This hub passes the drive torque from a shaft to a toothed track ring: 350 N m at peak, in both directions, at 60 rpm, in mud.

Take the hub's inner end as datum. A spacer of 42 mm diameter bears there, and a shaft collar of 42 mm bears 74 mm further out; an end screw clamps the hub between them. The shaft is 35 mm with a 10 x 8 x 70 parallel key standing 3 mm out of it. The ring is 15 mm thick, with a 55 mm bore and six 9 mm holes on an 80 mm circle. Its middle must lie at 38 mm, and M8 x 25 screws enter from the inner side. Frame plates stand at -2 and 78 mm. The ring must be replaceable. 240 a year.

The shaft, the key and the ring need one true centre, so the hub is turned from C45, then broached, drilled and tapped.

It is 74 mm long to fill the space between spacer and collar, which fixes it both ways. The keyway is 10 mm wide and 3.3 deep, right through for the broach. At 350 N m the key pushes with 20 kN on 60 x 3 mm of straight flank, or 111 MPa, which C45 carries.

A 54.7 mm pilot centres the ring and leaves about 6 mm of steel over the keyway's corners. The 100 mm flange starts at 45.5 mm, so the ring's middle falls at 38. It is 12 mm thick, and the six M8 screws use 10 mm of that. At their circle the torque is 8.8 kN, or 1.5 kN per screw, carried by clamping friction.

An M8 set screw 12 mm from the inner end presses on the key and stops it from working loose.

The model, in FreeCAD:

```python
"""Sprocket hub."""

import math
import FreeCAD as App
import Part
from FreeCAD import Vector

TRACK_X = 426  # middle of the machine to the middle of a track
BEAM_W = 80
BODY_W = 700
PANEL_T = 2
RAIL = 30
FRAME_X = BODY_W / 2 - PANEL_T
TUB_X = FRAME_X - RAIL
SIDE_T = 4
TUB_IN = TUB_X - SIDE_T
DRIVE_PLATE_T = 10
REDUCER_W = 120
REDUCER_X = TUB_IN - DRIVE_PLATE_T - REDUCER_W / 2
SPROCKET_T = 15
SPROCKET_PCD = 80
SPROCKET_SCREWS = 6
HUB_D, HUB_L, HUB_FLANGE_D, HUB_FLANGE_T, HUB_BORE, HUB_SET_SCREW = 55, 74, 100, 12, 35, 12
HUB_X = TRACK_X - BEAM_W / 2 + 2
HUB_SEAT = TRACK_X + SPROCKET_T / 2 - HUB_X  # from the hub's inner end to its flange
SHAFT_X = REDUCER_X - REDUCER_W / 2 + 2
SHAFT_COLLAR = HUB_X + HUB_L - SHAFT_X
SPROCKET_KEY = (10, 8, 70, 5, SHAFT_COLLAR - HUB_L / 2)
HUB_KEYWAY = 3.3


def sin(degrees):
    return math.sin(math.radians(degrees))


def cos(degrees):
    return math.cos(math.radians(degrees))


def circle_of(count, d, start=0):
    return [(d / 2 * cos(start + 360 * k / count), d / 2 * sin(start + 360 * k / count)) for k in range(count)]


def chamfered(corners):
    """A half section (r, z) in which a corner (r, z, c) is broken by c."""
    out = []
    for k, (r, z, *c) in enumerate(corners):
        for other in (corners[k - 1], corners[(k + 1) % len(corners)]) if c else ():
            far = math.dist((r, z), other[:2])
            out.append((r + (other[0] - r) * c[0] / far, z + (other[1] - z) * c[0] / far))
        if not c:
            out.append((r, z))
    return out


def turned(corners):
    points = [Vector(r, 0, z) for r, z in chamfered(corners)]
    face = Part.Face(Part.makePolygon(points + points[:1]))
    return face.revolve(Vector(0, 0, 0), Vector(0, 0, 1), 360)


SPROCKET_HOLES = circle_of(SPROCKET_SCREWS, SPROCKET_PCD, 30)


def hub_section():
    pilot, front = HUB_D / 2 - 0.15, HUB_SEAT + HUB_FLANGE_T
    return [(HUB_BORE / 2, 0, 0.5), (pilot, 0, 1), (pilot, HUB_SEAT), (HUB_FLANGE_D / 2, HUB_SEAT, 0.5), (HUB_FLANGE_D / 2, front, 0.5), (pilot, front), (pilot, HUB_L, 1),
            (HUB_BORE / 2, HUB_L, 0.5)]


hub = turned(hub_section())
hub = hub.cut(Part.makeBox(HUB_BORE / 2 + HUB_KEYWAY, SPROCKET_KEY[0], HUB_L, Vector(0, -SPROCKET_KEY[0] / 2, 0)))
for x, y in SPROCKET_HOLES:
    hub = hub.cut(Part.makeCylinder(8 / 2, HUB_FLANGE_T, Vector(x, y, HUB_SEAT)))
hub = hub.cut(Part.makeCylinder(8 / 2, HUB_D / 2, Vector(0, 0, HUB_SET_SCREW), Vector(1, 0, 0)))

result = hub.removeSplitter()
Part.show(result)
```
